The robot's whole wrist hangs on this ring at the front of the forearm. All distances run backward from the wrist centre.

At 155 mm it carries a reducer: flange 115 mm, body 90 mm reaching back to 182.5, twelve M4 screws on 102 mm. At 208 mm it meets the forearm's nose, a 160 mm face with a 96 mm bore 16 mm deep, twelve M6 threads on 143 mm (at 18°, 45° and 72° in each quarter) and two 6 mm dowels on the same circle at 0° and 180°, standing out 10 mm. The dowels must set its place. A 47 mm hub on the reducer's input runs back to 214 mm, where a 56 mm coupling begins.

It takes 98 N m of peak torque and about 60 N m of static bending. Fitters must be able to pull the wrist off after years in coolant mist, and need a 6 mm gauge hole on top. We make 300 a year.

Everything that matters here is round and concentric, so I turn it from aluminium 6061-T6 bar and then drill it. That needs no pattern.

The 90 mm bore takes the reducer's body. Behind it a 76 mm bore leaves 14.5 mm all round the input's hub. Outside, the ring flares from 132 to 160 mm to reach the forearm's bolt circle. The M6 heads sit in deep counterbores, with 10 mm of metal under them.

The rear spigot has 0.12 mm of play, because it only guides. One dowel enters a reamed hole. The other enters a radial slot, so the distance between the dowels may scatter without a jam. Hole and slot are cut from the back in one clamping.

Two M6 jacking threads at 90° to the dowels push the joint apart. The gauge hole is reamed into the 132 mm band.

CAD program (FreeCAD, mm):

```python
"""Wrist neck. z runs back from the wrist centre, and y points up."""

import math
import FreeCAD as App
import Part
from FreeCAD import Vector

FOREARM_LENGTH = 655
X, Y, Z = Vector(1, 0, 0), Vector(0, 1, 0), Vector(0, 0, 1)
TIGHT = 0.02
LOOSE = 0.12
PITCH = {4: 0.7, 6: 1}
CLEARANCE = {6: 6.6}
HEAD = {6: (10, 5)}  # ISO 4762: head, key
SLOT_ROOM = 1.5  # how much longer than its dowel a slot is


def ring(diameter, count, first=0):
    """Even spots on a bolt circle."""
    return [polar(diameter / 2, first + 360 * k / count) for k in range(count)]


def polar(radius, angle):
    return (radius * math.cos(math.radians(angle)), radius * math.sin(math.radians(angle)))


def turned(points):
    """A body of revolution about Z, from (diameter, z) corners."""
    points = [p for k, p in enumerate(points) if math.dist(p, points[k - 1]) > 1e-6]
    corners = [Vector(d / 2, 0, z) for d, z in points]
    face = Part.Face(Part.makePolygon(corners + corners[:1]))
    return face.revolve(Vector(0, 0, 0), Z, 360)


def drilled(d, depth, drill, deep, sink=None):
    """A hole's tool, from its mouth at the origin up along Z to the drill's point."""
    mouth = [(sink[0], 0), (sink[0], sink[1]), (d, sink[1])] if sink else [(d, 0)]
    point = (0, deep + drill / 2 / math.tan(math.radians(140 / 2)))
    return turned([(0, 0), *mouth, (d, depth), (drill, depth), (drill, deep), point])


def tapped(size, depth):
    return drilled(size, depth, size - PITCH[size], depth + 2.5 * PITCH[size])


def clear(size, depth, sunk):
    """A clearance hole for a screw, with a counterbore."""
    d = CLEARANCE[size]
    return drilled(d, depth, d, depth, (math.ceil(HEAD[size][0] + 0.5), sunk))


def reamed(d, depth):
    return drilled(d, depth, d - 0.2, depth + 1.5)


def pin_slot(x, y, z, d, depth):
    """It holds a dowel on its two flanks, and leaves it free along x."""
    r = (d + TIGHT) / 2
    end = (d + SLOT_ROOM) / 2
    c = end - r
    a, b = Vector(x - c, y - r, z), Vector(x + c, y - r, z)
    e, f = Vector(x + c, y + r, z), Vector(x - c, y + r, z)
    wire = Part.Wire([
        Part.LineSegment(a, b).toShape(),
        Part.Arc(b, Vector(x + end, y, z), e).toShape(),
        Part.LineSegment(e, f).toShape(),
        Part.Arc(f, Vector(x - end, y, z), a).toShape(),
    ])
    return Part.Face(wire).extrude(Vector(0, 0, -depth))


def placed(tool, spots, z):
    """Copies of a tool that cut upward from a height."""
    return [tool.translated(Vector(x, y, z)) for x, y in spots]


def aimed(tool, at, into):
    """A tool that cuts from a point along a direction."""
    tool.Placement = App.Placement(at, App.Rotation(Z, into))
    return tool


GAUGE = 6
NOSE, BOLT_RING, RING_PCD, NECK_SPIGOT = 208 - FOREARM_LENGTH, 160, 143, 96
RING_BOLTS = [polar(RING_PCD / 2, a + 90 * k) for k in range(4) for a in (18, 45, 72)]
NECK_DOWELS = ring(RING_PCD, 2)
NECK_JACKS = ring(RING_PCD, 2, 90)
ROLL_BODY = 90
ROLL_PCD = 102
ROLL_SEAT = 155
NECK_END, DOWEL_GRIP = NOSE + FOREARM_LENGTH, 11
EDGE = 0.8  # chamfer on the sharp edges
SPIGOT, SPIGOT_END = NECK_SPIGOT - LOOSE, NECK_END + 8

outside = [
    (124 - 2 * EDGE, ROLL_SEAT), (124, ROLL_SEAT + EDGE), (124, 164),
    (132 - 2 * EDGE, 164), (132, 164 + EDGE), (132, 174),
    (BOLT_RING, 198), (BOLT_RING, NECK_END - EDGE), (BOLT_RING - 2 * EDGE, NECK_END),
    (SPIGOT, NECK_END), (SPIGOT, SPIGOT_END - EDGE), (SPIGOT - 2 * EDGE, SPIGOT_END),
]
bore = [
    (ROLL_BODY + 2 * EDGE, ROLL_SEAT), (ROLL_BODY, ROLL_SEAT + EDGE), (ROLL_BODY, 184),
    (76 + 2 * EDGE, 184), (76, 184 + EDGE),
    (76, SPIGOT_END - EDGE), (76 + 2 * EDGE, SPIGOT_END),
]
piece = turned(outside + bore[::-1])

NECK_CUTS = {
    "reducer": placed(tapped(4, 13), ring(ROLL_PCD, 12, 15), ROLL_SEAT),
    "ring": placed(clear(6, NECK_END - 171, 26), RING_BOLTS, 172),
    "dowel mouths": placed(Part.makeCylinder(4, NECK_END - DOWEL_GRIP - 172), NECK_DOWELS, 172),
    "dowels": [aimed(reamed(6, DOWEL_GRIP + 0.5), Vector(*NECK_DOWELS[0], NECK_END), -Z),
               pin_slot(*NECK_DOWELS[1], NECK_END, 6, DOWEL_GRIP + 0.5)],
    "jack mouths": placed(Part.makeCylinder(4, 22), NECK_JACKS, 172),
    "jacks": placed(tapped(6, NECK_END - 192), NECK_JACKS, 194),
    # 8 deep, and the tool starts 1 outside the neck
    "gauge": [aimed(reamed(GAUGE, 8 + 1), Vector(0, 66 + 1, 169), -Y)],
}
for tools in NECK_CUTS.values():
    piece = piece.cut(tools)

result = piece.removeSplitter()
Part.show(result)
```
